This cover closes the rear of an air-cooled vacuum pump and lets the cooling air out. Measure from the housing's flat rear face and the shaft's axis. Three M6 × 20 screws enter the housing on a 70.5 mm radius at 28°, 152° and 270°. A bearing carrier's rim, 128 mm across, lies flush in that face and should be backed at those three places. The shaft's end screw stands 2.4 mm out of the face and turns clockwise, seen from behind the pump.

Air arrives on both sides between level fins at a 17.5 mm pitch, from 35 mm below the axis to 52.5 above, under a top deck at 72. The channels run from a radius of 79 mm out to 97. On the deck stands a half-elliptical hump, 40 mm wide, whose top is 94 above the axis. Two round lugs, 20 mm across, reach 101 mm out to the sides at 54 below it. The cover's outline should follow hump and lugs. A snap-in cap for a 22 mm hole with an edge 3 mm thick closes the access to the shaft, and a 59 × 26 mm badge with a notched end goes on the outside. Keep within 30 mm of the face. We need 4,000 a year, for rooms up to 40 °C.

The cover carries little load, but it has bosses, windows and a curved outline. A sand casting in A356 gives all of these in one piece, with only the seam faced and the holes drilled.

Its plate is 5 mm thick and its inner face stands 15 mm off the housing, so the turning screw head has ample room. Round the 22 mm hole, a recess in the inner face leaves the 3 mm edge that the cap grips. Three 21 mm bosses run down to the seam. They take the screws and overlap the carrier's rim by about 3 mm, which backs it. The screw seats are sunk to 8 mm above the seam, leaving 12 mm of each screw for the housing.

Twelve windows, six a side, open between the fins. Most are 12.5 mm high at the outer face and widen inward, so that they draw from the sand. Low ribs on the face continue the lines of the fins.

A pip fits the badge's notch, so the badge can't go on upside down. Three cast arrows round the 22 mm hole show which way the shaft turns.

The part in CadQuery (millimetres):

```python
"""End cover.

z runs along the shaft's axis and y points up. The housing's rear face lies at z = -192, and the cover stands out from it toward -z.
"""

from math import acos, atan2, cos, degrees, hypot, radians, sin, sqrt, tan
import cadquery as cq

CLEAR = {3: 3.4, 4: 4.5, 5: 5.5, 6: 6.6, 8: 9}


def polar(r, angle):
    return r * cos(radians(angle)), r * sin(radians(angle))


REAR_Z = -192
STOCK = 2
FIN_PITCH = 17.5
FIN_WAVE = [(97, -200), (94.5, -170), (93.5, -140), (95, -108), (106, -56), (120, -3), (123, 30), (122.5, 58), (116, 82)]  # radius, z
DECK_Y = 72
HUMP_W = 40
HUMP_Y = 94
LUG_X = 91
LUG_R = 10
COVER_SCREWS = [polar(70.5, a) for a in (28, 152, 270)]
COVER_Z, COVER_R, COVER_RIM_Z, COVER_PLATE, COVER_Y = -212, 104, -202, 5, (-63, 76)
WINDOW_R, COVER_BOSS_D, COVER_BOSS_H, COVER_HEAD_Z, PLUG_D = (79, 99), 21, 4, -200, 22
BADGE_L = 59
BADGE_T = 0.8
BADGE_NOTCH = 3.2
ARROW_R, ARROW_W, ARROW_H, ARROW_ARC, ARROWS = 18, 2.4, 0.8, 45, (65, 185, 305)  # they show how the shaft turns


def turned(*profile):
    """A solid of revolution about z from (radius, z) corners."""
    return cq.Workplane("XZ").polyline(profile).close().revolve(360, (0, 0, 0), (0, 1, 0))


def prism(*corners):
    """A polygon of (y, z) corners, drawn out along x across the whole cover."""
    return cq.Workplane("YZ").polyline(corners).close().extrude(120, both=True)


def outward(z, x_dir=(-1, 0, 0)):
    """A plane at height z that looks out of the cover's face."""
    return cq.Plane((0, 0, z), x_dir, (0, 0, -1))


def hump_section(workplane, y, size=1):
    """Half an ellipse standing on the line at y."""
    a, b = size * HUMP_W / 2, size * (HUMP_Y - DECK_Y)
    return workplane.moveTo(a, y).ellipseArc(a, b, 0, 90).ellipseArc(a, b, 90, 180).close()


def arrow():
    """A curved arrow whose head starts on the x axis, pointing clockwise."""
    r, w = ARROW_R, ARROW_W / 2
    outline = (
        cq.Workplane("XY")
        .moveTo(r + w, 0)
        .threePointArc(polar(r + w, ARROW_ARC / 2), polar(r + w, ARROW_ARC))
        .lineTo(*polar(r - w, ARROW_ARC))
        .threePointArc(polar(r - w, ARROW_ARC / 2), (r - w, 0))
        .lineTo(r - 2.5 * w, 0)
        .lineTo(*polar(r, -20))
        .lineTo(r + 2.5 * w, 0)
        .close()
        .val()
    )
    top = outline.offset2D(-ARROW_H * tan(radians(15)), "intersection")[0]
    return cq.Solid.makeLoft([outline, top.moved(cq.Location((0, 0, ARROW_H)))])


def cover_casting():
    """The end cover as cast; it parts on its outer face."""
    low, high = COVER_Y
    top = REAR_Z + STOCK

    # the round rim runs into the lugs' ends at (rim_x, rim_y)
    lug_y = low + LUG_R
    lug_d = hypot(LUG_X, lug_y)
    spread = acos((COVER_R**2 + lug_d**2 - LUG_R**2) / (2 * COVER_R * lug_d))
    rim_x, rim_y = polar(COVER_R, degrees(atan2(lug_y, LUG_X) + spread))
    high_x = sqrt(COVER_R**2 - high**2)
    cover = (
        cq.Workplane("XY", origin=(0, 0, COVER_Z))
        .moveTo(-LUG_X, low)
        .lineTo(-50, low)
        .lineTo(0, low - 14)
        .lineTo(50, low)
        .lineTo(LUG_X, low)
        .threePointArc((LUG_X + LUG_R, lug_y), (rim_x, rim_y))
        .threePointArc((COVER_R, 0), (high_x, high))
        .lineTo(-high_x, high)
        .threePointArc((-COVER_R, 0), (-rim_x, rim_y))
        .threePointArc((-LUG_X - LUG_R, lug_y), (-LUG_X, low))
        .close()
        .extrude(COVER_RIM_Z - COVER_Z, taper=2)
    )

    # the stubs of the housing's fins, flaring to the rim
    stubs = turned((0, COVER_RIM_Z), (COVER_R - 2, COVER_RIM_Z), (FIN_WAVE[0][0] - 1, top), (0, top))
    cover = cover.union(stubs.intersect(prism(
        (-2 * FIN_PITCH - 2.8, COVER_RIM_Z), (high - 0.35, COVER_RIM_Z), (high - 0.75, top), (-2 * FIN_PITCH - 2.3, top))))
    wall = turned((0, COVER_Z), (WINDOW_R[0] - 1.5, COVER_Z), (WINDOW_R[0] - 2.3, top), (0, top))
    cover = cover.union(wall.intersect(prism(
        (low - 13, COVER_Z), (high - 3, COVER_Z), (high - 3.8, top), (low - 12.2, top))))
    hump = hump_section(cq.Workplane("XY", origin=(0, 0, COVER_Z)), DECK_Y)
    hump = hump_section(hump.workplane(offset=top - COVER_Z), DECK_Y + 0.7, 0.93).loft()
    cover = cover.union(hump)

    # air windows between the fins
    ring = turned(
        (WINDOW_R[0] + 0.4, COVER_Z), (WINDOW_R[1], COVER_Z), (WINDOW_R[1] + 0.3, COVER_RIM_Z),
        (COVER_R + 5, COVER_RIM_Z), (COVER_R + 5, REAR_Z + 3), (WINDOW_R[0] - 0.4, REAR_Z + 3))
    for k in range(-2, 4):
        a, b = k * FIN_PITCH + 2.5, (k + 1) * FIN_PITCH - (2.5 if k < 3 else 1)
        cover = cover.cut(ring.intersect(prism(
            (a, COVER_Z - 1), (b, COVER_Z - 1), (b + 0.8, REAR_Z + 4), (a - 0.8, REAR_Z + 4))))
    cover = cover.cut(turned((0, COVER_Z + COVER_PLATE), (68, COVER_Z + COVER_PLATE), (69.5, REAR_Z + 3), (0, REAR_Z + 3)))

    r = COVER_BOSS_D / 2
    boss = turned((0, COVER_Z - COVER_BOSS_H), (r - 2, COVER_Z - COVER_BOSS_H), (r, COVER_Z), (r - 0.8, top), (0, top))
    for x, y in COVER_SCREWS:
        cover = cover.union(boss.translate((x, y, 0)))

    # ribs on the face
    draft = 2.5 * tan(radians(18))
    for k, gap in ((3, 34), (2, 0), (1, 23), (0, 29), (-1, 23), (-2, 0), (-3, 0)):
        reach = sqrt((COVER_R - 3) ** 2 - (k * FIN_PITCH) ** 2)
        length = reach - gap if gap else 2 * reach
        for x in ((reach + gap) / 2, -(reach + gap) / 2) if gap else (0,):
            rib = (
                cq.Workplane(outward(COVER_Z))
                .center(x, k * FIN_PITCH)
                .slot2D(length, 4.8)
                .workplane(offset=2.5)
                .slot2D(length - 2 * draft, 4.8 - 2 * draft)
                .loft()
            )
            cover = cover.union(rib)

    cover = cover.union(turned((0, COVER_Z - 2), (23, COVER_Z - 2), (26, COVER_Z), (0, COVER_Z)))
    for angle in ARROWS:
        place = cq.Location(outward(COVER_Z - 2, (*polar(1, 180 - angle), 0)))
        cover = cover.union(cq.Workplane(obj=arrow().moved(place)))

    # a pip in the badge's notch, which sets it the right way up
    key = turned((0, COVER_Z + 0.5), (1.4, COVER_Z + 0.5), (1, COVER_Z - BADGE_T), (0, COVER_Z - BADGE_T))
    cover = cover.union(key.translate((BADGE_NOTCH / 2 - BADGE_L / 2, 3 * FIN_PITCH, 0)))
    return cover.cut(turned((0, COVER_Z + 1), (17, COVER_Z + 1), (19, COVER_Z + COVER_PLATE), (0, COVER_Z + COVER_PLATE)))


stock = cq.Workplane("XY", origin=(0, 0, REAR_Z)).rect(300, 300).extrude(10)
result = (
    cover_casting()
    .cut(stock)
    .copyWorkplane(cq.Workplane(outward(COVER_Z - COVER_BOSS_H)))
    .pushPoints([(-x, y) for x, y in COVER_SCREWS])
    .cboreHole(CLEAR[6], 11, COVER_HEAD_Z - COVER_Z + COVER_BOSS_H)
    .pushPoints([(0, 0)])
    .hole(PLUG_D)
)
```
